- Member of a bolted triangular frame that carries a simulator cabin; it ties two cross braces together near the frame's centre.
- Datum: the brace's own middle; u along it, mm.
- Cross braces: folded channels, 54.5 high, which cross its two ends at 60°. Each is held by M10 screws, one from above and one from below, at u = ±373.
- A shim of 1 to 2 mm, slid in from the side, takes up play above each cross brace.
- Load: up to 1.6 kN along the brace, when the lifting legs push the corners apart.
- The frame's mass counts, as the drives lift it.
- Indoors; 120 a year.

A channel in 4 mm S235 is light, and its two flanges can grip the cross braces from above and below without brackets. It is laser-cut and folded twice.

It stands 64 mm high, so 56 mm remains between the flanges: the cross brace's 54.5 mm plus 1.5 mm for the shim. Folded parts vary by some tenths, and a tight nest wouldn't go together. The web ends at u = ±338, short of the cross braces, while the flanges run on to ±403 and take the M10 screws in 11 mm holes.

At a screw the two flanges keep 2 x (36 - 11) x 4 = 200 mm², so 1.6 kN gives 8 N/mm². That leaves room to save weight: five windows of 78 x 32 mm are cut from the web. Three 7 mm holes lie along the top flange.

The model, in build123d:

```python
"""Inner brace. Its flanges reach over and under two cross braces.
The origin is the frame's centre, level with the brace's underside: y is the brief's u, and the web's back lies at x = 237."""

from build123d import *

SHEET, BEND = 4, 4
OUTER = SHEET + BEND
RELIEF_DEPTH = 2
CLEAR = {3: 3.4, 4: 4.5, 5: 5.5, 6: 6.6, 8: 9, 10: 11, 12: 13.5}
BEAM_H = 64
TIE_HOLE = 7
BRACE_TIES_U = (0, 185)
BRACE_N, BRACE_FLANGE, BRACE_HALF, BRACE_SCREW = 237, 46, 338, (262, 373)
BRACE_WINDOW, BRACE_WINDOWS, BRACE_WINDOW_PITCH = (78, 32), 5, 128


def both(half):
    """Points on the +y side, and their mirror images in the order that closes an outline."""
    return [*half, *((x, -y, *r) for x, y, *r in reversed(half) if abs(y) > 1e-6)]


def left_right(half):
    return [*half, *((-x, y, *r) for x, y, *r in reversed(half) if abs(x) > 1e-6)]


def grid(dx, dy, nx=2, ny=2, at=(0, 0)):
    return [(at[0] + dx * (i - (nx - 1) / 2), at[1] + dy * (j - (ny - 1) / 2)) for i in range(nx) for j in range(ny)]


def outline(corners):
    """A polygon of (x, y) and (x, y, radius) corners."""
    with BuildSketch() as sketch:
        Polygon(*[c[:2] for c in corners], align=None)
        for x, y, *radius in corners:
            if radius:
                fillet(sketch.vertices().sort_by_distance((x, y, 0))[0], radius[0])
    return sketch.sketch


def drill(plane, points, d, depth):
    """Round holes in the part that is open, from a plane along its normal."""
    with BuildSketch(plane) as sketch:
        with Locations(*points):
            Circle(d / 2)
    extrude(sketch.sketch, amount=depth, dir=plane.z_dir, mode=Mode.SUBTRACT)


def panel(plane, corners, depth=SHEET, mode=Mode.ADD):
    """An outline on a plane, extruded along its normal."""
    extrude(plane * outline(corners), amount=depth, dir=plane.z_dir, mode=mode)


def fold(plane, start, end, angle):
    """Adds a bend to the sheet on plane, at the edge that has the sheet on its left. Returns the plane, folded with it."""
    a, b, normal = plane.from_local_coords(start), plane.from_local_coords(end), plane.z_dir
    axis = Axis(a + normal * OUTER, a - b) if angle > 0 else Axis(a - normal * BEND, b - a)
    revolve(Face(Wire.make_polygon([a, b, b + normal * SHEET, a + normal * SHEET])), axis, abs(angle))
    origin, x_dir, z_dir = (v.rotate(axis, abs(angle)) for v in (plane.origin - axis.position, plane.x_dir, normal))
    return Plane(axis.position + origin, x_dir, z_dir)


BRACE_WEB = Plane.YZ.offset(BRACE_N)


def channel(face, half, height, flange_corners):
    """A web with a flange at its top and bottom; the corners give half a flange, from the web's outside."""
    panel(face, [(-half, OUTER), (half, OUTER), (half, height - OUTER), (-half, height - OUTER)])
    panel(fold(face, (-half, OUTER), (half, OUTER), 90), left_right([(x, 2 * OUTER - w, *r) for x, w, *r in flange_corners]))
    panel(fold(face, (half, height - OUTER), (-half, height - OUTER), 90), left_right([(x, height - 2 * OUTER + w, *r) for x, w, *r in flange_corners]))


face, reach = BRACE_WEB, BRACE_SCREW[1] + 30
with BuildPart() as brace:
    channel(face, BRACE_HALF, BEAM_H, [(BRACE_HALF, OUTER), (BRACE_HALF, OUTER + RELIEF_DEPTH), (reach, OUTER + RELIEF_DEPTH, 4), (reach - 21, BRACE_FLANGE, 4)])
    with BuildSketch(face):
        with Locations(*grid(BRACE_WINDOW_PITCH, 0, BRACE_WINDOWS, 1, at=(0, BEAM_H / 2))):
            RectangleRounded(*BRACE_WINDOW, 5)
    extrude(amount=SHEET, mode=Mode.SUBTRACT)
    drill(Plane.XY, both([BRACE_SCREW]), CLEAR[10], BEAM_H)
    drill(Plane.XY.offset(BEAM_H), both([(BRACE_SCREW[0], u) for u in BRACE_TIES_U]), TIE_HOLE, -SHEET)

result = brace.part
```
